The engine of a suction pool cleaner is a soft tube that snaps shut and open in the water drawn through it. h runs downstream from the lower end of its chamber.

- It must beat at every flow from 53 to 72 litres a minute, at up to 0.4 bar, yet pass 8 mm stones when open.
- Inlet: seals in the chamber's 34.6 mm bore and on its end face, 35.2 to 39.4 mm in diameter. The fixed socket's floor, a ring from 28 to 40.6 mm in diameter, is at h = -6.3; keep water from passing there, with little drag, as the chamber turns.
- Outlet: fits a 26 mm pipe from h = 112 to a stop at h = 128, over a bead 0.3 mm high at h = 116, and draws the pipe out with it. A clamp ring of 30.4 mm bore, 5.6 wide, sits at h = 120.5.
- Chamber bore: 38 mm from h = 21, 46 from h = 48.
- Changed by hand, through the chamber's lower end.
- 20,000 a year.

It must flex millions of times and be folded in by hand, so I mould it in soft TPE, stripped off two cores that meet in the waist.

The passage goes from 26 mm round to a flat waist, 31.2 x 8.6 mm, just over the stone. At 53 litres a minute water runs there at 883,000 / 247 = 3.6 m/s, about 6.4 kPa of dynamic pressure, which draws in the 2.2 mm walls. The flow at which they snap is to be tested.

Five ribs on each downstream slope keep the outlet from being sucked in, and a bead along each fold keeps it from splitting.

At the inlet three ribs are squeezed 0.65 mm in the bore, and a 3.8 mm flange bears on the end face. A lip below it, 1 mm thick at its root and 0.8 at its tip, bent 1.5 mm, wipes the socket's floor lightly. At the outlet a groove holds the clamp ring, which squeezes the 2.7 mm wall by 0.5 mm.

The model, in build123d:

```python
"""Diaphragm. Heights s run along z, and z = h + 6: the origin lies 6 mm below the chamber's lower end."""

import functools
import math
from build123d import *

PLAY = 0.3  # running clearance between mouldings
SOCKET_BORE_R = 20.4
MOUTH_S, SPIGOT_R, INLET_R = 6, SOCKET_BORE_R - PLAY, 17.3
INNER_R = 13
INNER_S = (118, 420)
BARB_H, BARB_L = 0.3, 4  # at the inner pipe's tapered nose
DIAPHRAGM_WALL, DIAPHRAGM_S, OUTLET_R, FOLD_R = 2.2, 134, 16.6, 18.5
PASSAGE = [(16, 13, 13, 2), (35, 13.8, 10.4, 2.4), (58, 15.2, 6.4, 3.2), (80, 15.6, 4.3, 3.8), (98, 14.4, 7, 2.8), (119, 11.5, 11.5, 2)]  # s, half width, half gap, flatness
FACE_S, WIPER_S, WIPER_R, WIPER_T = 2.2, -PLAY - 1.5, (14.2, 17.4), 1  # the inlet flange's face, and its lip, bent 1.5 by the socket's seat
SEAL_RIBS, SEAL_SQUEEZE, SLOPE_RIBS, SLOPE_RIB_PITCH = (8.5, 11, 13.5), 0.65, 5, 4.6
KEEPER_S, KEEPER_R, KEEPER_SQUEEZE = (123.5, 129.5), (15.2, 16.9), 0.5  # the ring clamps the outlet, so that the diaphragm draws the inner pipe out with it


def polar(r, angle, centre=(0, 0)):
    return centre[0] + r * math.cos(math.radians(angle)), centre[1] + r * math.sin(math.radians(angle))


def outline(points, plane=Plane.XZ):
    """A sketch through the points; a third number rounds that corner."""
    with BuildSketch() as sketch:
        corners = [p[:2] for p in points]
        turn = sum(a[0] * b[1] - a[1] * b[0] for a, b in zip(corners, corners[1:] + corners[:1]))
        Polygon(*(corners if turn > 0 else corners[::-1]), align=None)
        for p in points:
            if len(p) > 2:
                fillet(sketch.vertices().sort_by_distance((*p[:2], 0))[0], p[2])
    return plane * sketch.sketch


def level(z):
    return Plane.XY.offset(z)


def barb(nose_r):
    """The low bead at the inner pipe's nose, and its seat in the diaphragm. A wet hand pushes it through under the retaining ring."""
    crest = INNER_S[0] + BARB_L
    return [(nose_r, INNER_S[0]), (INNER_R + BARB_H, crest), (INNER_R + BARB_H, crest + 0.6), (INNER_R, crest + 1)]


def waist(grow):
    """Sections of the diaphragm's passage, or of its skin."""
    with BuildPart() as part:
        for s, width, gap, flatness in PASSAGE:
            with BuildSketch(level(s)):
                with BuildLine():
                    ways = [polar(1, a) for a in range(0, 360, 15)]
                    reach = [(abs(u) ** flatness + abs(v) ** flatness) ** (-1 / flatness) for u, v in ways]
                    points = [((width + grow) * u * r, (gap + grow) * v * r) for (u, v), r in zip(ways, reach)]
                    add(Edge.make_spline(points, periodic=True, parameters=list(range(len(points) + 1))))
                make_face()
        loft()
    return part.part


@functools.cache
def diaphragm_room():
    with BuildPart() as room:
        add(waist(0))
        s, r = PASSAGE[0][:2]
        revolve(outline([(0, FACE_S), (r + 0.5, FACE_S), (r + 0.1, s + 0.5), (0, s + 0.5)]), Axis.Z)
        revolve(outline([(0, INNER_S[0]), *barb(INNER_R - 0.3), (INNER_R, DIAPHRAGM_S - 0.8), (INNER_R + 0.6, DIAPHRAGM_S), (0, DIAPHRAGM_S)]), Axis.Z)
    return room.part


@functools.cache
def make_diaphragm():
    sleeve = INLET_R - 1
    with BuildPart() as diaphragm:
        add(waist(DIAPHRAGM_WALL))
        seal = [(r, s + ds) for s in SEAL_RIBS for r, ds in ((sleeve, -1), (INLET_R + SEAL_SQUEEZE, -0.3), (INLET_R + SEAL_SQUEEZE, 0.3), (sleeve, 1))]
        # the flange bears on the chamber's end, 2.1 wide; a thin lip wipes the socket's seat, so that no water enters round the spigot and the swivel stays free
        root, tip = WIPER_R
        lip = [(root, FACE_S), (tip, WIPER_S), (tip + WIPER_T, WIPER_S), (root + WIPER_T + 0.3, FACE_S)]
        revolve(outline([(0, FACE_S), *lip, (SPIGOT_R - 0.3, FACE_S, 0.8), (SPIGOT_R - 0.3, MOUTH_S), (sleeve, MOUTH_S), *seal, (sleeve, PASSAGE[0][0] - 1), (sleeve - 2, PASSAGE[0][0] + 1), (0, PASSAGE[0][0] + 1)]), Axis.Z)
        s0, (k0, k1) = INNER_S[0], KEEPER_S
        revolve(outline([(0, s0 - 5), (INNER_R, s0 - 5), (OUTLET_R, s0 - 1), (OUTLET_R, k0, 0.4), (KEEPER_R[0] + KEEPER_SQUEEZE, k0), (KEEPER_R[0] + KEEPER_SQUEEZE, k1), (OUTLET_R, k1, 0.4), (OUTLET_R, DIAPHRAGM_S - 2),
                         (KEEPER_R[0], DIAPHRAGM_S), (0, DIAPHRAGM_S)]), Axis.Z)
        # ribs on the downstream slopes keep the outlet from being sucked in
        for k in range(SLOPE_RIBS):
            x = (k - (SLOPE_RIBS - 1) / 2) * SLOPE_RIB_PITCH
            y = math.sqrt((OUTLET_R - 1.2) ** 2 - x * x)
            rib = [(3, 86), (y - 1, 96, 6), (y - 1, s0 - 2)]
            extrude(outline([(-a, s, *r) for a, s, *r in rib] + rib[::-1], Plane.YZ.offset(x)), 1, both=True)
        # a bead along each fold keeps it from splitting
        bead = [(PASSAGE[0][1] + 1.5, PASSAGE[0][0]), (FOLD_R, PASSAGE[2][0], 60), (FOLD_R, PASSAGE[3][0] + 8, 30), (INNER_R + 1.5, s0 - 2)]
        extrude(outline(bead + [(-x, s, *r) for x, s, *r in reversed(bead)]), DIAPHRAGM_WALL / 2, both=True)
        add(diaphragm_room(), mode=Mode.SUBTRACT)
    return diaphragm.part


result = make_diaphragm()
```
